- Needed: 100,000 a year of the rear half of a toy robot's right shoulder, which closes the joint between body and arm.
- Measure outwards from the robot's middle, and up from the shoulder axis. The seam passes through that axis.
- A fixed 5 mm steel shaft lies in the seam and ends at 42 mm. The joint swings 15° each way on it.
- The front half has a boss of 4.6 mm at 48 out and 2.5 down, with a pilot for a 2.3 × 8 tapping screw (head 4.4 mm). It also carries a lever inwards of 25.0, which must stay free.
- A body rib from 27.0 to 28.6, with a 9.25 mm hole, limits sideways movement.
- Outwards of that rib the shoulder turns in a 23.6 mm hole in the body, which flares by 30° from 37.6 out. The body's side slopes, so this hole ends at about 30 out at its top and 40 at its bottom. The arm leaves a round hollow of 25 mm about the screw for the shoulder's ball.
- The arm's tongue, 2.6 mm thick against the seam, spans 42.5 to 62 out and −7.9 to +5.5 in height. It has holes of 7.4 mm at the screw and 4.2 mm at 56.6 out, 2.5 down.
- The hand, 45.5 mm below the axis, is pulled outwards with 67 N for ten seconds.

This half has to clamp the front one and hold the tongue's rear layer. The screw enters from behind through a well of 4.8 mm and seats 1.8 mm from the seam, which leaves 6.2 mm of thread in the front boss. The post round the well is 7.2 mm and fills the tongue's larger hole. A 4 mm peg fills the other one.

When the hand is pulled outwards, the tongue's inner end presses down. A ledge 1.2 mm thick, propped by a strut to the shell's floor, lies 0.15 mm below to catch it. That takes load off the screw post.

Shaft seat and flange are plain half-rounds, so this piece needs no slide in its mould. It stops at 25.1 mm, clear of the lever. A small tab on the flange takes the gate, where the scar touches neither lever nor rib. ABS with 1.5 mm walls suits the volume. The hollows' own corners are rounded. The screw post, peg, ledge and strut meet the shell with a radius of 0.5 mm, because ABS cracks first at sharp roots under the pull. These radii start 0.2 mm from the seam and keep out of the tongue's space. Two places stay sharp: the peg's outer side, where the tongue's hole leaves only 0.1 mm round it, and the 2 mm corners where the screw post passes the step between ball and cap. The pull itself has to be proved by test.

The model, in build123d:

```python
"""Shoulder rear right.

It is drawn as the left one, outwards along +x, and mirrored to -x at the end.
Heights (z) are measured from the floor, so the shoulder axis lies at SHOULDER_Z. The robot faces -y.
"""

import math
from bisect import bisect
from functools import cache
from itertools import accumulate, pairwise
from build123d import *

PLANES = {"XY": Plane.XY, "XZ": Plane.XZ, "YZ": Plane.YZ}
FRONT, REAR = 1, -1  # halves that part on XZ; heights above that plane run toward -y
WALL = 1.8
SKIN_DRAFT, DRAFT, CORE_DRAFT = 1.5, 1, 0.8  # degrees
SHUT_OFF = 3  # degrees, where a core passes through an opening and shuts on the cavity
LIP = 1
LAP_PLAY = 0.1
PAST, FAR = 1.3, 40  # how far rooms run past a seam, and cutters past a skin
SECTIONS = 20  # sections in a loft
FIT = 0.1  # play a side between mouldings
PILOT, CLEARANCE_HOLE, BOSS, WELL, WELL_POST = 1.84, 2.5, 4.6, 4.8, 7.2
HEAD_Z = 173
SHOULDER_Z = 125.5
SHOULDER = 0, SHOULDER_Z
HOOD = ((29, 116.2, 134.8, 9.3, 9.3, 2.1), (38, 113, 139, 10.9, 10.9, 2.1), (46, 110, 140.6, 12.1, 12.1, 2.2), (54, 108.5, 140.9, 12.7, 12.7, 2.3), (63, 109, 140, 12.5, 12.5, 2.3))
CAP = ((25, 121.5), (40, 121.3), (46, 119.8), (51.5, 116.8), (57.7, 127), (59.3, 136), (58, 146), (25, 146))
CAP_BEAD = ((29.6, 118), (51, 113), (64, 128), (64, 148), (56.6, 148), (57.7, 136), (56.2, 127.5), (51, 118.8), (46.4, 121.3), (40, 122.8), (29.6, 123))
CAP_ROOM = ((25, 123.1), (53.3, 122.8), (55.9, 127.2), (56.6, 130.2), (61, 130.7), (61, 146), (25, 146))
CAP_DOTS, CAP_DOT_D, CAP_RELIEF = ((40.4, 125.7), (45.3, 124.8), (50.2, 122.9)), 2.8, 0.4
BALL_AT, BALL_R, BALL_DEEP = (48, 123), 12.2, 10.7
DRUM_X, DRUM_D, CAP_WALL = (28.8, 44), 17.4, 1.5
SHAFT_D = 5
JOURNAL_D = 9
JOURNAL_X = 22
JOURNAL_FLANGE_D = 13
JOURNAL_FLANGE_X = (25.1, 26.8)
GATE_TAB_Z, GATE_TAB_H = (SHOULDER_Z + 5.5, SHOULDER_Z + 8.8), 2.4  # on the rear half's flange, where its gate clears stub and lever
JOURNAL_BORE, BULKHEAD_X = SHAFT_D + 2 * FIT, (39.6, 41.2)  # the arm's seats on the shaft
TONGUE, TONGUE_T, TONGUE_PEG, PEG_D = ((42.5, 117.6), (62, 117.6), (60.5, 127.6), (52, 131), (42.5, 128.4)), 2.6, (56.6, 123), 4  # the peg grows out of the ball's wall
LEDGE_T, LEDGE_GAP, LEDGE_END, LEDGE_STRUT_X = 1.2, 0.15, 57.6, 44  # the ribs that bear the tongue when the hand is pulled outward
ROOT_R, ROOT_SINK = 0.5, 0.03  # roots of post, peg, ledge and strut; how far their radii run into the walls
SEAM_PILOT = 7.5
ARM_LEVER_X = (22.1, 24.9)
CLUTCH_CORD = 1
CLUTCH_SQUEEZE = 0.28
CLUTCH_GROOVE = 1.4


def blend(a, b, t):
    return tuple(u + (v - u) * t for u, v in zip(a, b))


def evenly(points, count, gap=math.dist):
    """So many points at even steps along a run of points."""
    run = [0, *accumulate(gap(a, b) for a, b in pairwise(points))]
    spots = [(bisect(run, s := run[-1] * k / (count - 1)) - 1, s) for k in range(1, count - 1)]
    return [points[0], *(blend(points[i], points[i + 1], (s - run[i]) / (run[i + 1] - run[i])) for i, s in spots), points[-1]]


@cache
def faired(rows):
    """Close rows on the fair curves that a table's rows span."""
    for _ in range(6):
        rows = (rows[0], *(blend(a, b, t) for a, b in pairwise(rows) for t in (0.25, 0.75)), rows[-1])
    return rows


def sections(rows, side, inset):
    """A body's sections (station, from, to, depth, fullness), all set in by inset."""
    fine = [(*r[:3], r[3 if side > 0 else 4], r[5]) for r in faired(rows)]
    chosen = evenly(fine, SECTIONS, lambda a, b: math.hypot(b[0] - a[0], max(abs(v - u) for u, v in zip(a[1:4], b[1:4]))))
    if not inset:
        return chosen
    first, last, pick = rows[0][0], rows[-1][0], min if inset > 0 else max
    moved = []
    for row in chosen:
        station = row[0] + 1.05 * max(inset, 0.9 * inset) * (first + last - 2 * row[0]) / (last - first)
        near = [(r, math.copysign(math.sqrt(inset**2 - (r[0] - station) ** 2), inset)) for r in fine if abs(r[0] - station) < abs(inset)]
        moved.append((station, -pick(-r[1] - w for r, w in near), pick(r[2] - w for r, w in near), pick(r[3] - w for r, w in near), row[4]))
    return moved


def arch(start, end, depth, fullness, past, lean):
    """Points round half a section. Fullness 2 is an ellipse and 4 nearly square; both flanks lean in by that slope."""
    middle, width = (start + end) / 2, (end - start) / 2
    turns = [(math.cos(k * math.pi / 300), math.sin(k * math.pi / 300) if k % 300 else 0) for k in range(301)]
    rise = [(c, depth * s ** (2 / fullness)) for c, s in turns]
    fine = [(middle + (width - lean * h) * math.copysign(abs(c) ** (2 / fullness), c), h) for c, h in rise]
    return evenly([(end + lean * past, -past), *fine, (start - lean * past, -past)] if past else fine, 15)


@cache
def half_body(rows, plane, side, inset=0, past=0, lying=False, drafts=(SKIN_DRAFT, DRAFT)):
    """The half of a sculpted body on one side of its seam, set in by inset and run on past the seam. Its flanks and ends lean in by the drafts."""
    plane, middle, reach = PLANES[plane], (rows[0][0] + rows[-1][0]) / 2, (rows[-1][0] - rows[0][0]) / 2
    wires, (lean, end_lean) = [], (math.tan(math.radians(draft)) for draft in drafts)
    for station, *shape in sections(rows, side, inset):
        tilt = end_lean * (middle - station) / reach
        flat = [((station + tilt * h, a) if lying else (a, station + tilt * h), h) for a, h in arch(*shape, past, lean)]
        points = [plane.from_local_coords((*p, side * h)) for p, h in flat]
        step = (points[1] - points[0]).length
        ways = [(tilt * up, -lean, up) if lying else (-lean, tilt * up, up) for up in (1, -1)]
        ends = [(plane.x_dir * a + plane.y_dir * b + plane.z_dir * side * h) * step for a, b, h in ways]
        wires.append(Wire([Edge.make_spline(points, ends, parameters=list(range(15)), scale=False), Edge.make_line(points[-1], points[0])]))
    return Solid.make_loft(wires)


def oblong(a0, a1, b0, b1):
    return (a0, b0), (a1, b0), (a1, b1), (a0, b1)


def grown(points, by):
    """An outline's corners, with each of its sides moved out by so much."""
    corners = [Vector(p) for p in points]
    turn = math.copysign(1, sum(a.cross(b).Z for a, b in pairwise(corners + corners[:1])))
    normals = [(b - a).normalized().cross(Vector(0, 0, turn)) for a, b in pairwise(corners + corners[:1])]
    return [tuple(p + (m + n) * (by / (1 + m.dot(n))))[:2] for p, m, n in zip(corners, normals[-1:] + normals, normals)]


def outline(points, radius):
    """A closed wire: a smooth curve through the points if radius is None, else a polygon with its corners rounded."""
    if radius is None:
        return Wire([Edge.make_spline([Vector(p) for p in points], periodic=True)])
    polygon = Face(Wire.make_polygon(points))
    return (polygon.fillet_2d(radius, polygon.vertices()) if radius else polygon).outer_wire()


def prism(plane, points, start, end, radius=0, grow=0, draft=DRAFT):
    """An outline drawn from one height above a plane to another, narrowing by the draft on its way."""
    less = abs(end - start) * math.tan(math.radians(draft))
    ends = [PLANES[plane].offset(h) * outline(grown(points, by), radius) for h, by in ((start, grow), (end, grow - less))]
    return Solid.make_loft(ends, ruled=True) if draft else Solid.extrude(Face(ends[0]), PLANES[plane].z_dir * (end - start))


def post(plane, at, start, end, diameter, draft=CORE_DRAFT):
    """A round post or core pin of that diameter at its start, narrowing by the draft on its way."""
    base = Plane(PLANES[plane].from_local_coords((*at, start)), x_dir=PLANES[plane].y_dir, z_dir=PLANES[plane].z_dir * (end - start))
    length = abs(end - start)
    if not draft:
        return Solid.make_cylinder(diameter / 2, length, base)
    return Solid.make_cone(diameter / 2, diameter / 2 - length * math.tan(math.radians(draft)), length, base)


def about_x(points, *rounds):
    """The front and rear of a body turned about the x axis from its section (x, radius); rounds are (corner, radius)."""
    with BuildPart() as body:
        with BuildSketch(Plane.XZ) as section:
            Polygon(*points, align=None)
            for corner, radius in rounds:
                fillet(section.vertices().sort_by_distance(Vector(corner))[0], radius)
        revolve(axis=Axis.X)
    return body.part


def beyond(body, plane, side, start=0):
    """The part of a body on one side of a seam."""
    return body.split(PLANES[plane].offset(side * start), Keep.TOP if side > 0 else Keep.BOTTOM)


def shut_off(core, plane, side, end, out):
    """A core that passes through an opening, with its end leaning. At the seam it reaches so far along the way out."""
    normal = Vector(out) + PLANES[plane].z_dir * side * math.tan(math.radians(SHUT_OFF))
    return core.split(Plane(Vector(out) * end, z_dir=normal), Keep.BOTTOM)


def lining(room):
    """A room's sculpted face."""
    return room.faces().filter_by(GeomType.BSPLINE).sort_by(SortBy.AREA)[-1]


def within(shape, plane, side):
    """The edges of a shape that lie in one half, clear of its seam."""
    return shape.edges().filter_by(lambda edge: side * PLANES[plane].z_dir.dot(edge @ 0.5) > LIP + 2 * LAP_PLAY)


def wells(plane, side, places, joint):
    """The counterbores by which screws enter a half; joint is the height at which its posts meet the bosses."""
    return [post(plane, at, joint + side * WALL, side * FAR, WELL, -CORE_DRAFT) for at in places]


def well_posts(plane, side, places, joint):
    return [post(plane, at, joint, side * FAR, WELL_POST, -CORE_DRAFT) for at in places]


def screw_holes(plane, side, places, joint):
    return [post(plane, at, joint - side * 0.2, joint + side * (WALL + 0.2), CLEARANCE_HOLE, 0) for at in places]


def bosses(plane, side, places, joint):
    return [post(plane, at, joint, side * FAR, BOSS, -CORE_DRAFT) for at in places]


def pilots(plane, side, places, joint, depth):
    return [post(plane, at, joint - side * 0.2, joint + side * depth, PILOT, 0.6) for at in places]


def shell(skin, room):
    with BuildPart() as half:
        add(skin)
        add(room, mode=Mode.SUBTRACT)
    return half.part


CLUTCH_X = sum(ARM_LEVER_X) / 2
STUB_END = JOURNAL_FLANGE_X[0] - 0.1


def hood(side, inset=0, past=0):
    return half_body(HOOD, "XZ", side, inset, past, True)


def shoulder_ball(side, inset=0, past=0):
    with BuildPart() as ball:
        with BuildSketch():
            Ellipse(BALL_R - inset, BALL_DEEP - inset)
            split(bisect_by=Plane.YZ)
        revolve(axis=Axis.Y)
    return beyond(ball.part.rotate(Axis.Y, 150).translate((BALL_AT[0], 0, BALL_AT[1])), "XZ", side, -past)


def on_shoulder_axis(section, side, past=0):
    return beyond(about_x(section).translate((0, 0, SHOULDER_Z)), "XZ", side, -past)


@cache
def shoulder_skin(side):
    r, flange, (a, b), (start, end) = JOURNAL_D / 2, JOURNAL_FLANGE_D / 2, JOURNAL_FLANGE_X, DRUM_X
    journal = ((a, 0), (a + 0.3, flange), (b - 0.1, flange), (b, r), (start, r), (start + 0.6, DRUM_D / 2), (end, DRUM_D / 2), (end, 0))
    root, near, far = JOURNAL_D / 2 + FIT - CLUTCH_CORD + CLUTCH_SQUEEZE, CLUTCH_X - CLUTCH_GROOVE / 2, CLUTCH_X + CLUTCH_GROOVE / 2
    groove = (near, r), (near + 0.05, root), (far - 0.05, root), (far, r)
    stub = about_x(((JOURNAL_X, 0), (JOURNAL_X + 0.2, r - 0.3), (JOURNAL_X + 0.5, r), *groove, (STUB_END, r), (STUB_END, 0))).translate((0, 0, SHOULDER_Z))
    relief = [prism("XZ", CAP_BEAD, -2 * side, FAR * side), *(post("XZ", at, 0, FAR * side, CAP_DOT_D + 0.4, DRAFT) for at in CAP_DOTS)]
    with BuildPart() as skin:
        add([hood(side), *(solid for tool in relief for solid in (hood(side, -CAP_RELIEF) & tool).solids())])
        add(prism("XZ", CAP, -2 * side, FAR * side, 1.5), mode=Mode.INTERSECT)
        add([shoulder_ball(side), on_shoulder_axis(journal, side)])
        if side == FRONT:  # the stub for the arm lever is whole
            add([stub, on_shoulder_axis(oblong(a - 0.5, a + 0.5, 0, r - 0.2), side)])
        else:
            add(prism("XZ", oblong(a + FIT, b - 2 * FIT, *GATE_TAB_Z), 0, side * GATE_TAB_H))
            add(wells("XZ", side, [BALL_AT], 0), mode=Mode.SUBTRACT)
    return skin.part


def shoulder_chambers(side):
    """The hollows of cap, ball and drum on both sides of the bulkhead, with their corners rounded."""
    drum, wall, corner = DRUM_D / 2 - CAP_WALL, DRUM_X[0] + CAP_WALL + 0.5, CAP_WALL / 2
    hollow = ((wall - 0.3, 0), (wall + 0.6, drum), (BULKHEAD_X[0] - 0.3, drum), (BULKHEAD_X[0] - 0.1, 0))
    hollow = about_x(hollow, (hollow[1], corner), (hollow[2], corner)).translate((0, *SHOULDER))
    bulkhead = prism("XZ", oblong(*BULKHEAD_X, BALL_AT[1] - BALL_R, HEAD_Z), -2 * side, FAR * side, draft=-CORE_DRAFT)
    inner, outer = ((hood(side, CAP_WALL, PAST) & prism("XZ", CAP_ROOM, -2 * side, FAR * side / 2, 1.2, FIT, SHUT_OFF)).solid() - bulkhead).solids().sort_by(Axis.X)
    ball = (shoulder_ball(side, CAP_WALL, PAST - 0.2) - bulkhead).solids().sort_by(Axis.X)[-1]
    rims = (inner, inner), (outer, lining(outer)), (ball, ball.faces().sort_by(Axis.X)[0])
    return [beyond(hollow, "XZ", side, 0.4 - PAST), *(chamber.fillet(corner, within(rim, "XZ", side)) for chamber, rim in rims)]


def tongue_ledge(side, start=FIT):
    """A rib across the ball under the arm's tongue, and its strut to the ball's floor."""
    top, half = TONGUE[0][1] - LEDGE_GAP, LEDGE_T / 2
    ribs = oblong(sum(BULKHEAD_X) / 2, LEDGE_END, top - LEDGE_T, top), oblong(LEDGE_STRUT_X - half, LEDGE_STRUT_X + half, BALL_AT[1] - BALL_R, top - half)
    return [prism("XZ", rib, start * side, BALL_DEEP * side, draft=-CORE_DRAFT) for rib in ribs]


def screw_post(side):
    """The screw's post or boss, run on past the seam."""
    return (bosses if side == FRONT else well_posts)("XZ", side, [BALL_AT], -2 * side)[0]


def meeting(hollow, solids):
    """The edges of a hollow at which two of the solids round it meet."""
    return hollow.edges().filter_by(lambda edge: sum(solid.distance_to(Vertex(*(edge @ 0.5))) < 0.01 for solid in solids) > 1)


def ball_roots(side):
    """What stands in the ball, with rounded roots. The peg's foot runs out to the wall, so that no narrow gap is left behind it."""
    (x, z), half = TONGUE_PEG, PEG_D / 2
    hollow = shoulder_ball(side, CAP_WALL - ROOT_SINK, PAST - 0.2)
    wall = (post("XZ", BALL_AT, -side, FAR * side, 2 * BALL_R, 0) - hollow).solid()
    bulkhead = prism("XZ", oblong(0, BULKHEAD_X[1] - ROOT_SINK, 0, HEAD_Z), -2 * side, FAR * side, draft=-CORE_DRAFT)
    foot = prism("XZ", oblong(x - half, 2 * FAR, z - half, z + half), -2 * side, FAR * side, half - 0.3, draft=-CORE_DRAFT)
    stands = [bulkhead, screw_post(side), foot, *tongue_ledge(side, -2)]
    rooms = [room.fillet(ROOT_R, meeting(room, [wall, *stands])) for room in (hollow - stands).solids()]
    return post("XZ", BALL_AT, 2 * FIT * side, FAR * side, 2 * BALL_R, 0) - rooms


def cap_root(side):
    """The screw post's rounded root on the cap's lining."""
    hollow = (hood(side, CAP_WALL - ROOT_SINK, PAST) - screw_post(side)).solid()
    rim = [edge for wire in lining(hollow).inner_wires() for edge in wire.edges()]
    return post("XZ", BALL_AT, (BALL_DEEP - CAP_WALL) * side, FAR / 2 * side, WELL_POST + 3, 0) - hollow.fillet(ROOT_R, rim)


@cache
def shoulder_room(side):
    r, (drum, inner, outer, ball) = JOURNAL_BORE / 2, shoulder_chambers(side)
    start, past = (STUB_END, 0) if side == FRONT else (STUB_END - 1, PAST - 0.6)
    seat = on_shoulder_axis(((start - 0.1, 0), (start, r), (BULKHEAD_X[1] + 0.6, r), (BULKHEAD_X[1] + 0.7, 0)), side, past)
    rib = post("XZ", BALL_AT, -2 * side, FAR * side, 2 * BALL_R - 0.3, -CORE_DRAFT) - post("XZ", BALL_AT, -3 * side, (FAR + 1) * side, 2 * (BALL_R - CAP_WALL) + 0.3)
    with BuildPart() as room:
        add(shut_off(outer, "XZ", side, CAP_ROOM[-2][0] - 1, (1, 0, 0)))
        add(rib & prism("XZ", oblong(BALL_AT[0], 2 * FAR, BALL_AT[1] + 3, HEAD_Z), -4 * side, (FAR + 2) * side, draft=-CORE_DRAFT), mode=Mode.SUBTRACT)
        add([(ball - ball_roots(side)).solid(), inner, drum, prism("XZ", TONGUE, -0.7 * side, (TONGUE_T + 0.05) * side, 1, 0.3, SHUT_OFF)])
        add(seat if side == FRONT else shut_off(seat, "XZ", side, 0.3 - STUB_END, (-1, 0, 0)))
        add([post("XZ", TONGUE_PEG, 0.1 * side, FAR * side, PEG_D, -CORE_DRAFT), *(bosses if side == FRONT else well_posts)("XZ", side, [BALL_AT], 0)], mode=Mode.SUBTRACT)
        add([*tongue_ledge(side), cap_root(side)], mode=Mode.SUBTRACT)
        if side == FRONT:
            add(pilots("XZ", side, [BALL_AT], 0, SEAM_PILOT))
    return [room.part, *(screw_holes("XZ", side, [BALL_AT], 0) if side == REAR else [])]


@cache
def make_shoulder_rear_left():
    return shell(shoulder_skin(REAR), shoulder_room(REAR))


piece = make_shoulder_rear_left()

with BuildPart() as mirrored:
    add(piece.mirror(Plane.YZ))

result = mirrored.part
```
